Between the first gear and the output gear of a toy's wheel drive sits a 3.6:1 stage, turning on a fixed 2 mm steel pin. Distances along the pin start at the gearbox frame's face, and the cover's thrust boss is at 12 mm. The driving gear has 10 teeth (module 0.5, 20 degrees, shift +0.3), lies 11.5 mm away and is free from 3.7 to 7.9 mm; its own large wheel, 18.7 mm across, sweeps past from 0.7 to 3.7 mm. The driven gear has 40 teeth (shift -0.3), is 12.5 mm away and spans 7.9 to 11.4 mm. With the motor stalled, up to 42 mN m arrives here. Make 200,000 a year.

Strength comes first here. At the small gear's 2.5 mm pitch radius, 42 mN m is 16.8 N. On a 3.5 mm face with a form factor near 0.25 the root sees about 38 MPa, which acetal stands for a short stall. The small teeth therefore run on past the driven gear to the end, and their inner end is rooted in the 36-tooth wheel.

The neighbour's wheel reaches to within 11.5 - 9.35 = 2.15 mm of this pin's centre. The hub beside it is 3.85 mm across, which clears it by 0.2 mm and leaves a wall of nearly 0.9 mm round the 2.1 mm bore.

The gear is 11.7 mm long, so it has 0.3 mm of end play. Three gates feed it through the hub's inner end. That end is also a thrust face, so the gates lie in notches 0.6 mm deep, where their stubs can't rub.

CAD program (build123d, mm):

```python
"""Second gear. z runs along the pin from the toy's middle: the frame's face is at z = 15, and the cover's thrust boss at z = 27."""

import math
from build123d import *

DRAFT = 1
MODULE, SHIFT, BACKLASH = 0.5, 0.3, 0.1
BIG = 36
LITTLE = 10
GEAR_BORE = 2.1
GATES = {"pinion": 1.9, "first": 5, "second": 1.55, "output": 5.5}  # the ring of three pin gates on each gear
GATE_D, GATE_SINK = 0.55, {"pinion": 0.3, "second": 0.6}  # a gate on a hub's end, and the depth of its notch
FRAME_Y = 15
COVER_Y = 29
GEAR_Y, GEAR_PITCH, GEAR_WIDE, END_PLAY = 15.7, 3.6, 3, 0.15  # first wheel's inner face, step to the next


def step(point, length, angle):
    return point[0] + length * math.cos(math.radians(angle)), point[1] + length * math.sin(math.radians(angle))


def level(z):
    return Plane.XY.offset(z)


def posts(plane, spots, d, height, taper=DRAFT, mode=Mode.ADD):
    """Round posts or cored holes, d across on the plane. They narrow away from it by the taper; a negative height runs backward."""
    end = d / 2 - abs(height) * math.tan(math.radians(taper))
    with Locations(plane):
        with Locations(*[Pos(*spot) * Rot(180 * (height < 0), 0, 0) for spot in spots]):
            stand = (Align.CENTER, Align.CENTER, Align.MIN)
            Cone(d / 2, end, abs(height), align=stand, mode=mode) if taper else Cylinder(d / 2, abs(height), align=stand, mode=mode)


def holes(plane, spots, d, depth, lead=0.3):
    """Straight cored holes with a lead-in."""
    posts(plane, spots, d, depth, 0, Mode.SUBTRACT)
    if lead:
        posts(plane, spots, d + 2 * lead, math.copysign(1.2 * lead, depth), 45, Mode.SUBTRACT)


def blocks(plane, spots, long, wide, height, radius=0, taper=DRAFT, mode=Mode.ADD):
    """Drafted ribs, pads or pockets, sized on the plane like posts."""
    less = abs(height) * math.tan(math.radians(taper))
    for spot in spots:
        with BuildSketch(plane) as foot:
            with Locations(spot):
                RectangleRounded(long, wide, radius) if radius else Rectangle(long, wide)
        with BuildSketch(plane.offset(height)) as top:
            with Locations(spot):
                RectangleRounded(long - 2 * less, wide - 2 * less, max(radius - less, 0.2)) if radius else Rectangle(long - 2 * less, wide - 2 * less)
        loft([foot.sketch, top.sketch], ruled=True, mode=mode)


def teeth(plane, count, shift, backlash=0):
    """An involute gear outline, 20 degrees; a tooth points along x."""
    pressure = math.radians(20)
    pitch = MODULE * count / 2
    base, tip, root = pitch * math.cos(pressure), pitch + MODULE * (1 + shift), pitch - MODULE * (1.25 - shift)
    involute = lambda a: math.tan(a) - a
    thick = MODULE * (math.pi / 2 + 2 * shift * math.tan(pressure)) - backlash
    half = lambda r: math.degrees(thick / (2 * pitch) + involute(pressure) - involute(math.acos(min(base / r, 1))))
    start = max(base, root - 0.1)
    at = lambda r, way: step((0, 0), r, way * half(r))
    with BuildSketch() as tooth:
        with BuildLine():
            for way in (-1, 1):
                ThreePointArc(at(start, way), at((start + tip) / 2, way), at(tip, way))
            Line(at(tip, -1), at(tip, 1))
            Polyline(at(start, -1), at(root - 0.3, -1), at(root - 0.3, 1), at(start, 1))
        make_face()
    with BuildSketch(plane) as gear:
        Circle(root)
        with PolarLocations(0, count):
            add(tooth.sketch)
    return gear.sketch


def gear_wheel(z, count, wide):
    """A toothed rim on a web in its middle."""
    extrude(teeth(level(z), count, -SHIFT, BACKLASH), wide)
    for face, way in ((z, 1), (z + wide, -1)):
        posts(level(face), [(0, 0)], MODULE * count - 4.6, way * 0.75, 10, Mode.SUBTRACT)


def gate_spots(name):
    return [step((0, 0), GATES[name], 60 + 120 * k) for k in range(3)]


def gate_notches(name, z, way):
    """Three notches across a hub's end, in which the stubs of the pin gates lie below the thrust face; way points into the hub."""
    sink = GATE_SINK[name]
    for spot in gate_spots(name):
        blocks(Plane(level(z) * Pos(*spot) * Rot(0, 0, math.degrees(math.atan2(spot[1], spot[0])))), [(0, 0)], 2.4, 1.3, way * sink, 0, 10, Mode.SUBTRACT)
    posts(level(z + way * sink), gate_spots(name), GATE_D, -way * (sink - 0.1), 0)


with BuildPart() as gear:
    gear_wheel(GEAR_Y + GEAR_PITCH, BIG, GEAR_WIDE)
    posts(level(FRAME_Y + END_PLAY), [(0, 0)], 3.85, GEAR_PITCH + 2, 0)
    extrude(teeth(level(GEAR_Y + GEAR_PITCH + 2), LITTLE, SHIFT), COVER_Y - 2 - END_PLAY - GEAR_Y - GEAR_PITCH - 2)
    holes(level(FRAME_Y + END_PLAY), [(0, 0)], GEAR_BORE, 12, 0.2)
    gate_notches("second", FRAME_Y + END_PLAY, 1)

result = gear.part
```
